Each jaw of a sack gripper is closed by a pair of these levers, fixed side by side to the jaw's hub. Links push on their free ends.

From the hub's axis:
- Hub: steel tube, 35 mm outside, joined permanently.
- Link pin: 16 mm, parallel to the hub, 135 mm away. It turns in a pressed-in bush, 18 mm outside and 10 mm long, one in each lever.
- The links run outside the pair, with 31 mm between them. The pair must fit in there with some play.
- Load: 1.16 kN on each lever, at about 71° to it when the jaws are shut, about a million times.
- The two bushes of a pair must line up.
- No regular greasing; cement dust.
- 1,200 levers a year.

The load lies in the lever's own plane, so a plate on edge is the stiff and cheap form. I laser-cut it from 10 mm S355. The thickness equals the bush's length, and two levers set 30 mm apart over their outer faces leave 0.5 mm to each link.

The lever tapers as the bending does, from 48 mm at the hub to 34 mm at the pin. At the hub's edge 1.09 kN acts on 117 mm, about 128 N m. The section there is 47 mm high, so the stress is 35 MPa, low enough for a million strokes beside a weld.

The root is cut to the hub's 35 mm and reaches almost half round it. That centres the lever on the hub before welding and gives a long bead. The lever can still turn on the hub and slide along it, so a jig holds its angle to the jaw and the 30 mm over the pair.

The free end is a full radius of 17 mm round the 18 mm hole, which leaves 8 mm of wall. The hole is reamed after welding, through both levers at once, so that the bushes line up.

CAD program (CadQuery, mm):

```python
"""Drive lever. Sits astride the jaw's hub."""

import cadquery as cq

LINK_BUSH_OD, LINK_BUSH_W = 18, 10  # ISO 3547
JAW_HUB_OD = 35
LEVER_L = 135
LEVER_FOOT = 24
LEVER_T = LINK_BUSH_W
LINK_R = 17
LINK_T = 8

lever = (
    cq.Workplane("XY")
    .moveTo(LINK_T / 2, -LEVER_FOOT)
    .lineTo(LEVER_L, -LINK_R)
    .threePointArc((LEVER_L + LINK_R, 0), (LEVER_L, LINK_R))
    .lineTo(LINK_T / 2, LEVER_FOOT)
    .close()
    .extrude(LEVER_T)
    .moveTo(0, 0)
    .circle(JAW_HUB_OD / 2)
    .cutBlind(LEVER_T)
    .moveTo(LEVER_L, 0)
    .circle(LINK_BUSH_OD / 2)
    .cutBlind(LEVER_T)
)

result = lever
```
